- Holds a drive rack at its height along one section of a crane runway.
- Datum is the flat top of the runway beam. The pinion's axis lies 126.2 mm above it, and its pitch radius is 42 mm.
- The rack is 37.5 mm wide, and its underside lies 33.8 mm below its pitch line. It is held sideways against an upright bar along its back.
- The section's end flanges have their inner faces 5,944.2 mm apart.
- The seats of the rails beside it are ground to height after welding, and the rack must run parallel to them.
- The pinion pushes with up to 5.3 kN along the rack, at a pressure angle of 20°.
- 100 are needed a year.

The height follows from the pinion: 126.2 - 42 - 33.8 = 50.4 mm. A 2 inch bar is 50.8 mm, so 0.4 mm is left to grind off once the ledge is welded on. It is ground together with the rail seats, which keeps the rack parallel to the rails and the backlash even.

The pinion presses the rack down with 5.3 kN x tan 20° = 1.9 kN. An S355 flat 12.7 mm thick, standing on edge, carries that easily. It sits under the back of the rack, against the upright bar.

The bar is sawn to 5,944.2 mm to fill the space between the flanges. It needs no holes, because the rack is screwed to the bar behind it.

The model, in build123d:

```python
"""Rack ledge, at its ground height. X runs along the runway and Z up; the origin is the ledge's middle, so the beam's top lies at z = -25.2."""

import math
from build123d import *

T25 = 25.4
FACED = 0.4
MODULE = 4
RACK_PITCH = math.pi * MODULE
RACK_L = 159 * RACK_PITCH
RAIL_PITCH = RACK_L / 4
LONG = 12 * RAIL_PITCH
LEDGE = dict(type="rect", w=12.7, h=50.4)
SPLICE_T = T25 - FACED


def section(s):
    """A stock section on the YZ plane, w along Y and h along Z."""
    with BuildSketch(Plane.YZ) as sketch:
        if s["type"] == "rect":
            Rectangle(s["w"], s["h"])
        elif s["type"] == "box":
            RectangleRounded(s["w"], s["h"], s["r"])
            RectangleRounded(s["w"] - 2 * s["wall"], s["h"] - 2 * s["wall"], s["r"] - s["wall"], mode=Mode.SUBTRACT)
        elif s["type"] == "tube":
            Circle(s["d"] / 2)
            Circle(s["d"] / 2 - s["wall"], mode=Mode.SUBTRACT)
        elif s["type"] == "channel":
            Rectangle(s["w"], s["h"], align=(Align.CENTER, Align.MIN))
            with Locations((0, s["wall"])):
                Rectangle(s["w"] - 2 * s["wall"], s["h"], align=(Align.CENTER, Align.MIN), mode=Mode.SUBTRACT)
        else:
            Rectangle(s["w"], s["wall"], align=Align.MIN)
            Rectangle(s["wall"], s["h"], align=Align.MIN)
    return sketch.sketch


length = LONG

with BuildPart() as ledge:
    extrude(section(LEDGE), length / 2 - SPLICE_T, both=True)

result = ledge.part
```
